Two hundred a year of the worm that swings a prosthetic thumb. A bought gearhead turns it with up to 0.13 N m, and it must hold the thumb still when the current stops.

Its wheel has 25 teeth, module 0.5, pressure angle 20°, and is throated for a right-hand single-start worm of 6 mm pitch diameter. Take the wheel's centre line as datum. Thrust faces stand at +4 and -4 mm. A bronze bearing, 2.5 mm bore, runs from -4 to -7.1 mm. On the plus side the gearhead's own shaft, 2.47 mm with a flat 0.92 mm from its axis, passes through a bearing and ends at +0.65 mm. The gearhead must never feel the worm's thrust, which reaches 1,400 N when the thumb is pushed sideways.

The worm is screwed in past the wheel through a 7.5 mm bore. Greased.

Since the gearhead's shaft already runs in a bearing, I let it carry this end of the worm and give the worm a journal only at the other. That journal is 2.47 mm, ground to run in the 2.5 mm bearing.

The driven end has a D-shaped socket, 3.5 mm deep. The shaft slides in dry and stops 0.2 mm short of the bottom. The worm's end float is only 0.1 mm, because its thread is 7.9 mm long between faces 8 mm apart. So the thrust faces take the 1,400 N and the gearhead feels no thrust. Its shaft still takes side load from the worm, close to the bearing.

Under the thread's 4.75 mm root the socket leaves a wall of 1.1 mm. I turn and thread it in 420 stainless, broach the socket while the steel is soft, then harden it. Journal and both thrust faces are ground and the flanks polished. The 4.8° lead angle makes it hold by friction.

CAD program (build123d, mm):

```python
"""Swing worm. Its tail, toward -z, runs in the bronze bearing; the gearbox's shaft carries and turns its other end."""

import functools
import math
from build123d import *

RUN = 0.03
LEAD_IN = 0.3
MODULE = 0.5
PRESSURE_ANGLE = 20
WORM_PITCH_D, WORM_LENGTH = 6, 7.9  # single start, lead angle 4.8 degrees: it locks itself
WORM_D, WORM_ROOT_D, WORM_LEAD = WORM_PITCH_D + 2 * MODULE, WORM_PITCH_D - 2.5 * MODULE, math.pi * MODULE
WORM_GAP = WORM_LEAD / 2 - 2.5 * MODULE * math.tan(math.radians(PRESSURE_ANGLE))  # at the root
JOURNAL_D, JOURNAL_FLAT = 2.5, 0.95
PLUG_END = 7.1
WORM_SOCKET = 3.5  # the gearbox's flatted shaft slides into the swing worm dry
BACK_Z = (0, 0, -1)
CUT = Mode.SUBTRACT


def outline(corners, plane=Plane.XY):
    """A face through corners (u, v) or (u, v, radius)."""
    turn = sum(a[0] * b[1] - a[1] * b[0] for a, b in zip(corners, [*corners[1:], corners[0]]))
    with BuildSketch() as sketch:
        Polygon(*[c[:2] for c in (corners if turn > 0 else corners[::-1])], align=None)
        for u, v, radius in (c for c in corners if len(c) == 3):
            fillet(sketch.vertices().sort_by_distance((u, v, 0))[0], radius)
    return plane * sketch.face()


def blind_hole(d, pilot, mouth, end, past):
    """Tapped or reamed to its end; the pilot drill goes past it, and leaves its point."""
    with BuildPart(mode=Mode.PRIVATE) as tool:
        depth = (Vector(end) - Vector(mouth)).length
        turned([(0, 0), (d, 0), *[(d, depth), (pilot, depth)] * (d > pilot), (pilot, depth + past), (0, depth + past + pilot / 2 / math.tan(math.radians(70)))])
    add(Plane(mouth, z_dir=Vector(end) - Vector(mouth)) * tool.part, mode=CUT)


def lead_in(d, mouth, inward, size=LEAD_IN):
    add(Solid.make_cone(d / 2 + size, d / 2 - size, 2 * size, Plane(mouth, z_dir=inward)), mode=CUT)


def turned(profile, mode=Mode.ADD):
    """Revolves corners (diameter, z) about z."""
    revolve(outline([(d / 2, z) for d, z in profile], Plane.XZ), Axis.Z, mode=mode)


def flatted(d, flat, z=0):
    """A circle with a flat on its +x side."""
    with BuildSketch() as sketch:
        Circle(d / 2)
        with Locations((flat + d / 2, 0)):
            Rectangle(d, d, mode=CUT)
    return Plane.XY.offset(z) * sketch.face()


@functools.cache
def worm_thread():
    """The right-handed worm about z, with its crest on +x at z = 0."""
    top = WORM_D / 2 + 0.2
    mouth = WORM_GAP / 2 + (top - WORM_ROOT_D / 2) * math.tan(math.radians(PRESSURE_ANGLE))
    section = outline([(WORM_ROOT_D / 2, -WORM_GAP / 2), (top, -mouth), (top, mouth), (WORM_ROOT_D / 2, WORM_GAP / 2)], Plane.XZ)
    groove = Solid.sweep(section, Edge.make_helix(WORM_LEAD, WORM_LEAD, WORM_PITCH_D / 2), is_frenet=True)
    with BuildPart() as worm:
        Cylinder(WORM_D / 2, WORM_LENGTH, rotation=(0, 0, 90))
        for k in range(-4, 3):
            add(Pos(0, 0, (k + 0.5) * WORM_LEAD) * groove, mode=CUT)
    return worm.part


WORM_TAIL = [(0, 0.2 - PLUG_END), (JOURNAL_D - 0.5, 0.2 - PLUG_END), (JOURNAL_D - RUN, 0.45 - PLUG_END), (JOURNAL_D - RUN, -WORM_LENGTH / 2)]

half = WORM_LENGTH / 2
with BuildPart() as worm:
    turned([*WORM_TAIL, (JOURNAL_D - RUN, 0), (0, 0)])
    add(worm_thread())
    blind_hole(2 * JOURNAL_FLAT - 0.1, 2 * JOURNAL_FLAT - 0.1, (0, 0, half), (0, 0, half - WORM_SOCKET), 1)
    extrude(flatted(JOURNAL_D, JOURNAL_FLAT, half), WORM_SOCKET, dir=BACK_Z, mode=CUT)
    lead_in(JOURNAL_D, (0, 0, half), BACK_Z)

result = worm.part
```
